In an emergency a glider drops a weight to rise. The weight hangs from a ball stud, and this turning part must hold the ball or let it go. Stations run along the shaft, aft from the stud's axis.

- Stud: 10 mm ball on a 6 mm neck, pulled down with about 40 N by weight and ejector spring.
- Held at 0 degrees, free at 180, at any pitch of the vehicle.
- Gland: from −94 to −18, bored 9 mm as far as −58 and 8 mm from there aft; dry forward, sea aft at up to 12.1 MPa. The seal must be on this part.
- Thrust washer on the gland's aft face: 8.1 × 15 × 1.5 mm.
- Motor coupling: 6 mm bore, forward of −94, with a set screw at −98.8.
- A 4 × 14 mm pin stands out of one side of the drum at −12.3, to a radius of 20 mm; it points to port when the ball is held. It meets fixed stops at both ends of the half turn, which runs clockwise as seen from aft.
- Motor torque: 1.2 N m, with a peak of 1.8.
- 40 a year, for months in seawater.

The ball has to stay caught through most of a half turn and then fall freely. I make a 26 mm drum with an 18 mm bore for the ball. A slot 6.6 mm wide lets the neck travel round while the ball cannot follow it out. At the far end of the slot a 13 mm hole gives the ball 3 mm of room, so it also leaves when the vehicle is tilted. On the other side the drum stays whole and joins its two halves.

Drum and shaft are one piece, which leaves no joint to work loose in the sea. The shaft is 7.9 mm in the gland, with two O-ring grooves. Water pushes it inward with 12.1 × 49 = 590 N, which the drum's forward face passes to the thrust washer. At peak torque the 5.6 mm groove roots bear 52 MPa.

The forward end is 6 mm with a flat for the coupling's screw. It is turned from 316 bar, then slotted and drilled on the mill.

The model, in OpenSCAD:

```openscad
// Release wheel. The ball rides in the drum's bore with its neck in the slot, and falls through the hole after half a turn.
//
// Z runs aft along the shaft from the stud's axis; at 0 degrees Y is up and X points to starboard.
// FORE and STARBOARD below only stand for -X and +Y, not for the wheel's place in the vehicle.

$fn = 96;
eps = 0.01;

FLAT = 2.5;  // on 6 mm shafts, under their set screws
FLAT_L = 6;
SHAFT_D = 6;
COUPLING_L = 24;
COUPLING_SCREWS = [4.5, 19.5];
WEIGHT_X = 1682;
DRUM_D = 26;
DRUM_BORE = 18;
BALL_D = 10;
DRUM_SLOT = 6.6;
DRUM_HOLE = BALL_D + 3;
DRUM_ENDS = [-8, 12];
RELEASE_GLAND_ENDS = [1588, 1664];
RELEASE_SEALS = [1650, 1657];
THRUST_T = 1.5;
WHEEL_PIN_D = 4;
WHEEL_PIN_AT = -12.3;
FORE = [0, -90, 0];  // rotations that point +Z that way
STARBOARD = [-90, 0, 0];

RELEASE_COUPLING_X = RELEASE_GLAND_ENDS[0] - COUPLING_L - 0.3;
RELEASE_FLAT_AT = RELEASE_COUPLING_X + COUPLING_SCREWS[1] - WEIGHT_X;

front = RELEASE_GLAND_ENDS[0] - WEIGHT_X;
back = RELEASE_GLAND_ENDS[1] + THRUST_T - WEIGHT_X;
r = 3.95;
hole = DRUM_HOLE;
seals = [for (x = RELEASE_SEALS) each groove(x - WEIGHT_X, 2, r, 2.8)];

function xy(p) = [p[0], p[1]];

// An outline whose corners with a third number are chamfered by it.
function broken(outline) =
    let (n = len(outline))
    [for (i = [0 : n - 1])
        let (corner = outline[i], here = xy(corner))
        each len(corner) > 2
            ? [for (p = [outline[(i + n - 1) % n], outline[(i + 1) % n]])
                here + (xy(p) - here) / norm(xy(p) - here) * corner[2]]
            : [here]];

// The corners of a seal groove, in the order of rising z.
function groove(middle, width, top, root) = [
    [middle - width / 2, top],
    [middle - width / 2, root],
    [middle + width / 2, root],
    [middle + width / 2, top]
];

// Revolves corners [z, radius, chamfer] about Z.
module turn(outline) {
    rotate_extrude()
        polygon([for (p = broken(outline)) [p[1], p[0]]]);
}

// Flat-bottomed hole in a face that looks along out.
module bore(spot, out, d, depth) {
    translate(spot) rotate(out) translate([0, 0, -depth])
        cylinder(d = d, h = depth + eps);
}

module drill(spot, out, d, depth) {
    translate(spot) rotate(out)
        rotate_extrude()
            polygon([
                [0, eps],
                [d / 2, eps],
                [d / 2, -depth],
                [0, -depth - d / 2 / tan(59)]
            ]);
}

// On the -Y side of a 6 mm shaft.
module screw_flat(z, length = FLAT_L) {
    translate([-4, -FLAT - 2, z - length / 2])
        cube([8, 2, length]);
}

difference() {
    turn([
        [front - 12, 0],
        [front - 12, SHAFT_D / 2, 0.4],
        [front, SHAFT_D / 2],
        [front, r, 0.5],
        each seals,
        [back, r],
        [back, DRUM_D / 2, 0.5],
        [DRUM_ENDS[1], DRUM_D / 2, 0.5],
        [DRUM_ENDS[1], DRUM_BORE / 2],
        [DRUM_ENDS[0], DRUM_BORE / 2],
        [DRUM_ENDS[0], 0]
    ]);
    translate([-hole / 2, -DRUM_D, -DRUM_SLOT / 2])
        cube([DRUM_D, 2 * DRUM_D, DRUM_SLOT]);
    bore([0, DRUM_D / 2, 0], STARBOARD, hole, DRUM_D / 2);
    drill([-DRUM_D / 2, 0, WHEEL_PIN_AT], FORE, WHEEL_PIN_D, 8);
    screw_flat(RELEASE_FLAT_AT);
}
```
